Table that travels along a robot's beam and carries its crosswise ram. Positions (x along, y across) from the beam's axis.

- Below: guide blocks, M10 at ±26, ±36 about (±200, −105), (±55, 105), (±165, 105).
- Above: 90 × 100 risers, M10 from below at ±36, ±26 about (±70, −264), (±70, 295).
- Apron: M10, x ±60, ±165, ±245, y −216.5; gussets M6 (±128, −261.5/−306.5).
- Traverse pinion, 70 diameter, passes at (200, 3), retracts 8 in +y; M10 (124/276, −7/31).
- Drive posts: M10 from below (156/194, 254/406).
- Spine: ten M10, x 0, y −280 to 278.
- Stand: M8 (−272/−218, ±112).
- Switches: M12×1 (−180/−40, 50), (126, −195/160).
- Tray: M10 (−91.5, 365/405); chain: M5 (−60/−30/70/100, 215).
- Cables rise at x < −120, y > 165.
- Cover: edge threads, M10 (290, ±240), M6 (180, −366).
- Buffers strike x ±290.
- Ram in a quick stop: front risers 14 kN down each, rear 11 kN up.
- 100 yearly.

Almost everything on the carriage bolts to this plate, from both faces, so I make it one flat piece of S235. It is plasma-cut, drilled in a jig, then faced and counterbored on the mill.

It is 24 mm thick. An M10 head sinks 11 mm and still clamps 13 mm of steel. The heads have to be sunk: the apron's screws at x ±60 lie under the front risers. Screws for the risers and drive posts enter from below, with their heads sunk in the underside.

The ends lie at x ±290 to meet the buffers with their whole edge. The rear left corner is cut away for the cables, with a 15 mm inner radius. The pinion passes through a 92 × 76 mm slot, which leaves 7 mm at each end after the 8 mm of movement and 3 mm at the sides. There is no other large opening, since the ram's blocks push and pull on the plate outside the guides, 159 mm in front of them and 190 mm behind, and bend it over them. A small ear at the front reaches y −366 for the cover's screw.

CAD program (CadQuery, mm):

```python
"""Carriage plate."""

import math
import cadquery as cq


def pm(half, middle=0):
    return [middle - half, middle + half]


def row(first, pitch, count):
    return [first + k * pitch for k in range(count)]


def around(centres, pattern):
    return [(x + dx, y + dy) for x, y in centres for dx, dy in pattern]


def pairs(xs, ys):
    return [(x, y) for x in xs for y in ys]


GRIND = 0.5
PITCH = {3: 0.5, 4: 0.7, 5: 0.8, 6: 1, 8: 1.25, 10: 1.5, 12: 1.75, 16: 2, 24: 3}
CLEARANCE = {3: 3.4, 4: 4.5, 5: 5.5, 6: 6.6, 8: 9, 10: 11, 12: 13.5, 16: 17.5}
COUNTERBORE = {4: (8, 4.5), 5: (10, 5.5), 6: (11, 7), 8: (15, 9), 10: (18, 11), 12: (20, 13)}
FLANGE_BLOCK = dict(size=30, w=90, h=42, length=98, holes=pairs(pm(26), pm(36)), m=10, thread=14)  # HGW30CC
MODULE = 3
TRAVEL_A_TURN = 200
PINION_R = TRAVEL_A_TURN / 2 / math.pi
RACK_SIDE = 29
RACK_BACK = RACK_SIDE - MODULE
PEDESTAL_H = 535
BEAM_W = 300
BEAM_H = 200
BEAM_TOP = PEDESTAL_H + BEAM_H
PAD_T = 15 - GRIND
TOP_RAILS_Y = pm(105)
X_RACK_BACK = -55
CARRIAGE_Z, CARRIAGE_T = BEAM_TOP + PAD_T + FLANGE_BLOCK["h"], 24
CARRIAGE_HALF, CARRIAGE_FRONT, CARRIAGE_BACK, CABLE_BAY = 290, -328, 425, (-120, 165)
SIDE_BLOCKS_X = row(-200, 200, 3)
TOP_BLOCKS_X = (SIDE_BLOCKS_X[::2], row(-165, 110, 4))  # on the front rail, and on the rear one, which holds the ram down at full reach
TOP_BLOCKS = [(x, y) for xs, y in zip(TOP_BLOCKS_X, TOP_RAILS_Y) for x in xs]
APRON_T = 20
APRON_BACK = -BEAM_W / 2 - PAD_T - FLANGE_BLOCK["h"]
APRON_SCREWS_X = (-245, -165, -60, 60, 165, 245)
GUSSETS_X = pm(128)
GUSSET_SCREWS_Y = (-35, -80)
Y_RAILS_X = pm(70)
Y_BLOCKS = pairs(Y_RAILS_X, (-264, 295))
BUMPER_SCREWS = pairs([0], row(-280, 62, 10))
SHROUD_FRONT = -366
SHROUD_POSTS_Y, SHROUD_EAR_X, EAR_W = pm(240), 180, 60
X_SWITCHES, Y_SWITCHES = pairs((-180, -40), [50]), pairs([126], (-195, 160))  # home and far end; neither passes the other's flag
Y_PITCH_X = 134
DRIVE_SLOTS = pairs((-10, 28), pm(76))
DRIVE_SLIDE = 8
PINION_WELL = (92, 76)
X_DRIVE, Y_DRIVE = (200, X_RACK_BACK + RACK_BACK + PINION_R), (Y_PITCH_X + PINION_R, 330)
X_DRIVE_SCREWS = [(X_DRIVE[0] - y, X_DRIVE[1] + x) for x, y in DRIVE_SLOTS]
CHAIN = dict(h=50, w=90, wall=5, side=7, lanes=21, d=28)
CHAIN_END_SCREWS = pm(15)
TRAY_T = 2.5
CHAIN_PLAY = 1
TRAY_W = CHAIN["w"] + 2 * (CHAIN_PLAY + TRAY_T)
X_CHAIN = dict(CHAIN, r=100, stubs=(150, 30))
X_SPACER_T = 20
X_MOVING_END = 85
X_JUNCTION = -45
X_LOOP = (1720, 215, CARRIAGE_Z - X_SPACER_T - X_CHAIN["r"] - CHAIN["h"] / 2)
X_SPACER_SCREWS = [x + dx for x in (X_JUNCTION, X_MOVING_END) for dx in CHAIN_END_SCREWS]
Y_LOOP = (-160, 1620, 890)
TRAY_ARM, TRAY_ARM_Y, TRAY_ARM_SCREWS = (40, 420), 345, (20, 60)
TRAY_ARM_X = Y_LOOP[0] + TRAY_W / 2 + TRAY_ARM[0] / 2
STAND_SCREWS = pairs((-272, -218), pm(112))


def counterbore(m):
    """Hole diameter, counterbore diameter and counterbore depth."""
    return CLEARANCE[m], *COUNTERBORE[m]


def tap_blind(places, m, depth):
    """A blind thread, with the tap drill three pitches deeper."""
    core, floor = (m - PITCH[m]) / 2, -depth - 3 * PITCH[m]
    tool = (
        cq.Workplane("XZ")
        .polyline([(0, 0), (m / 2, 0), (m / 2, -depth), (core, -depth), (core, floor), (0, floor - 0.6 * core)])
        .close()
        .revolve(360, (0, 0), (0, 1))
        .val()
    )
    return places.eachpoint(lambda loc: tool.moved(loc), True)


def across(pattern):
    return [(y, x) for x, y in pattern]


APRON_TOP_SCREWS = pairs(APRON_SCREWS_X, [APRON_BACK - APRON_T / 2])
GUSSET_TOP_SCREWS = pairs(GUSSETS_X, [APRON_BACK - APRON_T + y for y in GUSSET_SCREWS_Y])
TRAY_ARM_BOLTS = pairs([TRAY_ARM_X], [TRAY_ARM_Y + y for y in TRAY_ARM_SCREWS])


def make_carriage_plate():
    half, t = CARRIAGE_HALF, CARRIAGE_T
    ear_left, ear_right = pm(EAR_W / 2, SHROUD_EAR_X)
    front_ear = [(ear_left, CARRIAGE_FRONT), (ear_left, SHROUD_FRONT), (ear_right, SHROUD_FRONT), (ear_right, CARRIAGE_FRONT)]
    ear_roots = cq.selectors.BoxSelector((ear_left - 1, CARRIAGE_FRONT - 1, 0), (ear_right + 1, CARRIAGE_FRONT + 1, t))
    front_left, front_right, bay = (
        cq.selectors.NearestToPointSelector((x, y, t / 2))
        for x, y in [(-half, CARRIAGE_FRONT), (half, CARRIAGE_FRONT), CABLE_BAY]
    )

    # outline, drawn on the top face
    part = (
        cq.Workplane("XY", origin=(0, 0, t))
        .polyline([(-half, CARRIAGE_FRONT), *front_ear, (half, CARRIAGE_FRONT), (half, CARRIAGE_BACK - 45), (half - 45, CARRIAGE_BACK),
                   (CABLE_BAY[0], CARRIAGE_BACK), CABLE_BAY, (-half, CABLE_BAY[1])])
        .close()
        .extrude(-t)
        .edges("|Z").edges(ear_roots).fillet(10)
        .edges("|Z").edges(front_left + front_right + bay).fillet(15)
    )

    # pinion well and the holes from the top
    part = (
        part.copyWorkplane(cq.Workplane("XY", origin=(0, 0, t)))
        .pushPoints([(X_DRIVE[0], X_DRIVE[1] + DRIVE_SLIDE / 2)]).slot2D(*PINION_WELL, 90).cutThruAll()
        .pushPoints(around(TOP_BLOCKS, FLANGE_BLOCK["holes"]) + APRON_TOP_SCREWS + TRAY_ARM_BOLTS).cboreHole(*counterbore(10))
        .pushPoints(GUSSET_TOP_SCREWS).cboreHole(*counterbore(6))
        .pushPoints(X_DRIVE_SCREWS + BUMPER_SCREWS).hole(10)
        .pushPoints(STAND_SCREWS).hole(8)
        .pushPoints(X_SWITCHES + Y_SWITCHES).hole(12)  # M12 x 1
        .pushPoints(pairs(X_SPACER_SCREWS, [X_LOOP[1]])).hole(CLEARANCE[5])
    )

    # screws counterbored from below
    from_below = around(Y_BLOCKS, across(FLANGE_BLOCK["holes"])) + around([Y_DRIVE], DRIVE_SLOTS)
    clearance_d, head_d, head_depth = counterbore(10)
    part = (
        part.copyWorkplane(cq.Workplane("XY"))
        .pushPoints(from_below).circle(clearance_d / 2).cutBlind(t)
        .pushPoints(from_below).circle(head_d / 2).cutBlind(head_depth)
    )

    # blind threads in the edges
    posts = cq.Workplane("YZ", origin=(half, 0, t / 2)).pushPoints(pairs(SHROUD_POSTS_Y, [0]))
    ear = cq.Workplane("XZ", origin=(0, SHROUD_FRONT, t / 2)).pushPoints([(SHROUD_EAR_X, 0)])
    return part.cut(tap_blind(posts, 10, 18)).cut(tap_blind(ear, 6, 13))


result = make_carriage_plate()
```
